A stove's flue pipe can leave from the top or the back, and this piece joins it to whichever outlet is used.

1. Both outlets have an opening 120 mm across and two M6 threads, 57 mm either side of its centre, in round lugs of 11 mm radius that stand into the opening.
2. The top seat is a recess with a flat floor 154 mm across; the back seat is a round boss 148 across.
3. The pipe is 125 mm in outside diameter and is bedded in fire cement.
4. The pipe loads it with 200 N, straight down on top, or hanging 150 mm out at the back.
5. It carries hot flue gas and must be removable with a hand tool.
6. It may rise 60 mm above its seat.

2,500 a year are needed.

The pipe needs a socket with a floor to stand on and room for cement. I make a ring 149 across and 35 high in grey iron, which bears flue heat. Its bore is 138 at the floor and 140 at the mouth, so about 7 mm of cement fits round the pipe.

The floor is 9 thick and repeats the outlet's opening with its two lugs. It leaves a ledge inside the pipe's edge, and holds countersunk M6 screws below the pipe's end. Hung at the back, 200 N x 150 mm tips the spigot about the boss's lower edge, 74 from the screws' line. That is about 400 N, or 200 N a screw.

The wall thins from about 5 to 4 towards the mouth, so the ring draws straight from a sand mould. It is then drilled, countersunk and painted.

The part in CadQuery (millimetres):

```python
"""Flue spigot."""

from math import hypot, radians, sqrt, tan
import cadquery as cq

DRAFT = 2
FLUE_R = 60
FLUE_SCREW_X = 57
LUG_R = 11
SPIGOT_R, SPIGOT_H, SPIGOT_WALL, SPIGOT_FLANGE = 74.5, 35, 5, 9  # takes a 125 mm flue pipe, bedded in cement
SIDES = (-1, 1)
CORNER_R = 3


def outlet(z, inset=0):
    """A flue opening with its two screw lugs."""
    # centre of the corner fillet, tangent to the flue circle and the lug
    to_flue, to_lug = FLUE_R - CORNER_R, LUG_R + CORNER_R
    cx = (to_flue**2 - to_lug**2 + FLUE_SCREW_X**2) / (2 * FLUE_SCREW_X)
    cy = sqrt(to_flue**2 - cx**2)

    flue_r, lug_r, corner_r = FLUE_R - inset, LUG_R + inset, CORNER_R - inset
    ux, uy = cx / to_flue, cy / to_flue
    wx, wy = (FLUE_SCREW_X - cx) / to_lug, -cy / to_lug
    length = hypot(ux + wx, uy + wy)

    px, py = cx + corner_r * ux, cy + corner_r * uy
    qx, qy = cx + corner_r * wx, cy + corner_r * wy
    mx, my = cx + corner_r * (ux + wx) / length, cy + corner_r * (uy + wy) / length
    lug_x = FLUE_SCREW_X - lug_r

    return (
        cq.Workplane("XY", origin=(0, 0, z))
        .moveTo(px, py)
        .threePointArc((0, flue_r), (-px, py))
        .threePointArc((-mx, my), (-qx, qy))
        .threePointArc((-lug_x, 0), (-qx, -qy))
        .threePointArc((-mx, -my), (-px, -py))
        .threePointArc((0, -flue_r), (px, -py))
        .threePointArc((mx, -my), (qx, -qy))
        .threePointArc((lug_x, 0), (qx, qy))
        .threePointArc((mx, my), (px, py))
        .close()
        .val()
    )


bore = SPIGOT_R - SPIGOT_WALL
spigot = (
    cq.Workplane("XZ")
    .polyline([
        (0, 0),
        (SPIGOT_R, 0),
        (SPIGOT_R - 0.7, SPIGOT_H),
        (bore + 0.5, SPIGOT_H),
        (bore - 0.4, SPIGOT_FLANGE),
        (0, SPIGOT_FLANGE),
    ])
    .close()
    .revolve(360, (0, 0), (0, 1))
)
spigot = spigot.edges(cq.selectors.RadiusNthSelector(0)).fillet(2)
spigot = spigot.faces(">Z").edges().fillet(1)

depth = SPIGOT_FLANGE + 2
opening = cq.Solid.makeLoft(
    [outlet(SPIGOT_FLANGE + 1), outlet(SPIGOT_FLANGE + 1 - depth, depth * tan(radians(DRAFT)))],
    True,
)
spigot = spigot.cut(cq.Workplane(obj=opening))

spigot = (
    spigot.copyWorkplane(cq.Workplane("XY", origin=(0, 0, SPIGOT_FLANGE)))
    .pushPoints([(s * FLUE_SCREW_X, 0) for s in SIDES])
    .cskHole(6.6, 13.5, 90)
)

result = spigot
```
